- A small platform that holds a satellite receiver with a compass above a drone's electronics.
- Datum: the craft's centre axis and the tops of four posts.
- Posts: M3 threads at x = ±32, y = ±22.5; the screw heads are 5.7 mm across.
- Receiver: a puck 54 mm across and 15 mm high, 30 g, centred on the axis and held by double-sided tape.
- This piece may not disturb the compass.
- A cover leaves a free radius of 80 mm at this height, and 23 mm above the post tops over the receiver.
- Load: under 1 N in a 3 g landing, and constant vibration.
- 40 a year.

With 30 g to carry, stiffness and magnetism matter more than strength. I cut the deck from 2.5 mm black ASA sheet: it is non-magnetic and needs no tool. Deck and receiver together stand 17.5 mm high, inside the 23 mm allowed.

The outline is 76 x 58 mm with 6 mm corners. That supports the whole puck and leaves at least 6 mm from each screw's centre to the edge. The 3.4 mm holes sit in the corners, where the screw heads clear the puck by about 9 mm.

A 40 mm opening in the middle leaves a ring 7 mm wide under the puck. That is about 1,000 mm² of tape for less than 1 N.

The part in FreeCAD (millimetres):

```python
"""Receiver deck."""

import FreeCAD as App
import Part
from FreeCAD import Vector

CLEAR = {2.5: 2.9, 3: 3.4, 4: 4.5}  # ISO 273 medium
PLATE_T = 2.5
DECK_POSTS = (64, 45)
DECK = (76, 58, 6)
DECK_WAY = 40


def corners(x, y):
    return [(x, y), (-x, y), (-x, -y), (x, -y)]


DECK_POSTS_AT = corners(DECK_POSTS[0] / 2, DECK_POSTS[1] / 2)

length, width, radius = DECK
deck = Part.makeBox(length, width, PLATE_T, Vector(-length / 2, -width / 2, 0))
upright = [e for e in deck.Edges if abs(e.Length - PLATE_T) < 1e-6]
deck = deck.makeFillet(radius, upright)

holes = [Part.makeCylinder(DECK_WAY / 2, PLATE_T + 2, Vector(0, 0, -1))]
for x, y in DECK_POSTS_AT:
    holes.append(Part.makeCylinder(CLEAR[3] / 2, PLATE_T + 2, Vector(x, y, -1)))
deck = deck.cut(holes)

result = deck
Part.show(result)
```
